A laser engraver's focusing lens, 12 mm across and 2 mm thick, has to be held against the lower end of a lens tube and come out often for cleaning, in smoke and without tools if possible. Counting upward from the lens's top face, the tube's flat end (10 mm bore, 14 mm outside) rests on the lens, its M16 x 1 male thread runs from 3 to 6 mm, and a shoulder follows at 8 mm; the 40 W beam needs a clear 10 mm below the lens. Production is 1,500 a year.

Everything is round about the beam, so the cup is turned from 6061-T6 bar, bored and tapped in one clamping. That keeps lens seat and thread on one axis. Anodising protects it from smoke.

The cup is 20 mm across, enough for two fingers, and 10 mm high. A ledge 1.5 mm thick with a 10 mm bore carries the lens on a ring 1 mm wide. The lens lies in a pocket of 12.2 mm that is only 1 mm deep. Its upper half stands free, so the tube's end presses on the glass and not on the pocket's rim.

The M16 x 1 thread is cut 6 mm deep, of which 4 mm are full thread; the tube's thread reaches 3.5 mm in and engages over 3 mm. The cup's rim ends 1.5 mm below the tube's shoulder, so tightening always clamps the lens. The wall outside the thread is 2 mm.

CAD program (CadQuery, mm):

```python
"""Lens cup, the right way up, about the beam's axis. z counts from the bench: the lens lies on z = 155, and its top face is at z = 157."""

import cadquery as cq

LENS_SEAT_D = 12.2
LENS_Z = 155
BORE_D = 10
CUP_THREAD = 16
CUP_D = 20


def turned(profile):
    """A body of revolution about z, from a list of (radius, z)."""
    return cq.Workplane("XZ").polyline(profile).close().revolve(360, (0, 0), (0, 1))


CUP_Z, CUP_SEAT = (LENS_Z - 1.5, LENS_Z + 8.5), 1
CUP_THREAD_L = 6  # to the tap's tip: 4 mm are full thread, and the lens tube enters 3.5

(z0, z1), r, seat = CUP_Z, CUP_D / 2, LENS_SEAT_D / 2
cup = turned([
    (BORE_D / 2, z0),
    (r, z0),
    (r, z1 - 0.5),
    (r - 0.5, z1),
    (CUP_THREAD / 2, z1),
    (CUP_THREAD / 2, z1 - CUP_THREAD_L),
    (CUP_THREAD / 2 - 0.5, z1 - CUP_THREAD_L),
    (CUP_THREAD / 2 - 0.5, LENS_Z + CUP_SEAT),
    (seat, LENS_Z + CUP_SEAT),
    (seat, LENS_Z),
    (BORE_D / 2, LENS_Z),
])

result = cup
```
